An acetal wafer chuck must come off its spindle for washing and go back centred, without the plastic being clamped. The part asked for sits between the two. Heights count from where the spindle's 7:24 taper measures 14 mm; the taper ends at 13 mm.

A 3 mm drive pin juts from one side of the taper at 5 mm and reaches 8.8 mm from the axis. A 1.5 mm O-ring sits at 9.5 mm in a groove 2 mm wide and seals suction above it. The chuck's 20 mm bore runs from 4 to 15.7 mm, where it ends in a shoulder. An M4 screw, head 6.5 mm, seats at 15.7 mm and reaches 8 mm below its head; a 1 mm O-ring on its 3.2 mm neck must rub to stop it loosening. If the pin is missed, the screw must not catch. Peak torque 0.43 N m, 10,000 rpm, 500 N from the screw, 15 to 40 °C. Make 200 a year.

Steel against steel keeps the centring and takes the screw's 500 N. Free-cutting 303 is turned, with the taper and the outside cut in one chucking so that they share an axis.

- **Outside:** 20.1 mm, a 0.1 mm press in the chuck's bore, with a 1.5 mm lead-in at the top. A plain press alone would not be enough: from 20 to 40 °C the acetal's growth takes 0.04 mm off it, and creep slackens it further, so the chuck might slip at peak torque. The outside therefore has a straight knurl from 4 to 9 mm, of 0.8 mm pitch and 20.4 mm over the crests; the plain land above it seals suction. The crests' press is 0.4 mm, ten times what the heat takes. Peak torque is 43 N at 10 mm radius. On the 70 crests that the slot leaves whole, each 5 mm long and biting only 0.05 mm deep, that is 2.5 N/mm², and acetal yields at about 60. The knurl is rolled before the taper and the land are finished, so that its pressure can't spoil them.
- **Socket:** it matches the taper and stops 0.7 mm above the spindle's end, so only the taper seats.
- **Top web:** 2 mm thick under the screw head. Its 4.7 mm hole leaves 0.75 mm for the 1 mm O-ring, a 25% squeeze that gives the friction.
- **Slot:** 3.3 mm wide, 0.15 mm clear on each side of the pin, and cut right across for balance. It is 6.5 mm deep and ends 1.5 mm below the O-ring's groove, so it cannot leak suction.

With the slot off the pin, the bushing, held level, rides 6 mm high and the screw ends 0.7 mm above the spindle.

The model, in OpenSCAD:

```openscad
// Hub bushing. Heights here are 7 mm more than the brief's, whose datum lies at SHOULDER_TOP.

$fn = 96;
eps = 0.01;

EDGE = 0.5;
FINE_EDGE = 0.3;
LEAD_ANGLE = 20;  // lead-ins for seals and press fits
LEAD_L = 1.5;
LEAD = 2 * LEAD_L * tan(LEAD_ANGLE);  // what one takes off the diameter
FACE_Z = 26;
RECESS_DEPTH = 3.3;
HUB_BORE = 20;
BUSHING_D = HUB_BORE + 0.1;
BUSHING_END = 7.5;
BUSHING_TOP = FACE_Z - RECESS_DEPTH;
BUSHING_WEB = 2;
SOCKET_TOP = BUSHING_TOP - BUSHING_WEB;
KNURL_D = HUB_BORE + 0.4;  // over the crests, which hold the chuck when heat and creep slacken the press
KNURL_ROOT_D = 2 * BUSHING_D - KNURL_D;  // rolling sinks the roots as far as it raises the crests
KNURL_PITCH = 0.8;
KNURLS = round(PI * KNURL_D / KNURL_PITCH);
KNURL_END = 11;  // where the chuck's bore begins
KNURL_TOP = 16;  // the plain land above the knurl seals in the hub
SLOT_W = 3.3;
SLOT_DEPTH = 6.5;  // with the slot off the pin, the chuck stands too high for the screw to reach its thread
LOCK_BORE = 4.7;
LOCK_SINK_ANGLE = 60;
SHOULDER_D = 14;
SHOULDER_TOP = 7;
NOSE_TAPER = 7 / 24;  // centres and squares the chuck, and lets go by hand; nose and socket are blued to one pair of gauges, within 0.1 in height

// The diameter of the spindle's taper at this height.
function nose(z) = SHOULDER_D - NOSE_TAPER * (z - SHOULDER_TOP);

// A cylinder between two heights.
module rod(d, z0, z1) {
    translate([0, 0, z0]) cylinder(d = d, h = z1 - z0);
}

// A cone that rises from z0 to z1.
module taper(d0, z0, d1, z1) {
    translate([0, 0, z0]) cylinder(d1 = d0, d2 = d1, h = z1 - z0);
}

// The straight knurl, as a solid band.
module knurl() {
    translate([0, 0, KNURL_END])
        linear_extrude(height = KNURL_TOP - KNURL_END)
            polygon([
                for (i = [0 : 2 * KNURLS - 1])
                    let (r = (i % 2 == 0 ? KNURL_D : KNURL_ROOT_D) / 2, a = i * 180 / KNURLS)
                        [r * cos(a), r * sin(a)]
            ]);
}

// The bushing's outside, with its lead-in at the top and a neck that the knurl fills.
module body() {
    neck = KNURL_ROOT_D / 2 - EDGE;
    rotate_extrude()
        polygon([
            [0, BUSHING_END],
            [BUSHING_D / 2, BUSHING_END],
            [BUSHING_D / 2, KNURL_END],
            [neck, KNURL_END],
            [neck, KNURL_TOP],
            [BUSHING_D / 2, KNURL_TOP],
            [BUSHING_D / 2, BUSHING_TOP - LEAD_L],
            [(BUSHING_D - LEAD) / 2, BUSHING_TOP],
            [0, BUSHING_TOP]
        ]);
    knurl();
}

// Drive slot, right across for balance, with chamfered mouth.
module drive_slot() {
    w = SLOT_W / 2;
    mouth = w + EDGE + eps;
    rotate([90, 0, 90])
        linear_extrude(height = 2 * BUSHING_D, center = true)
            polygon([
                [-mouth, BUSHING_END - eps],
                [mouth, BUSHING_END - eps],
                [w, BUSHING_END + EDGE],
                [w, BUSHING_END + SLOT_DEPTH],
                [-w, BUSHING_END + SLOT_DEPTH],
                [-w, BUSHING_END + EDGE]
            ]);
}

// Countersunk hole for the lock screw.
module lock_hole() {
    slope = tan(LOCK_SINK_ANGLE / 2);
    rod(LOCK_BORE, SOCKET_TOP - eps, BUSHING_TOP + eps);
    taper(LOCK_BORE, BUSHING_TOP - FINE_EDGE / slope,
          LOCK_BORE + 2 * (FINE_EDGE + eps * slope), BUSHING_TOP + eps);
}

difference() {
    body();
    drive_slot();
    taper(nose(BUSHING_END - eps), BUSHING_END - eps, nose(SOCKET_TOP), SOCKET_TOP);
    lock_hole();
}
```
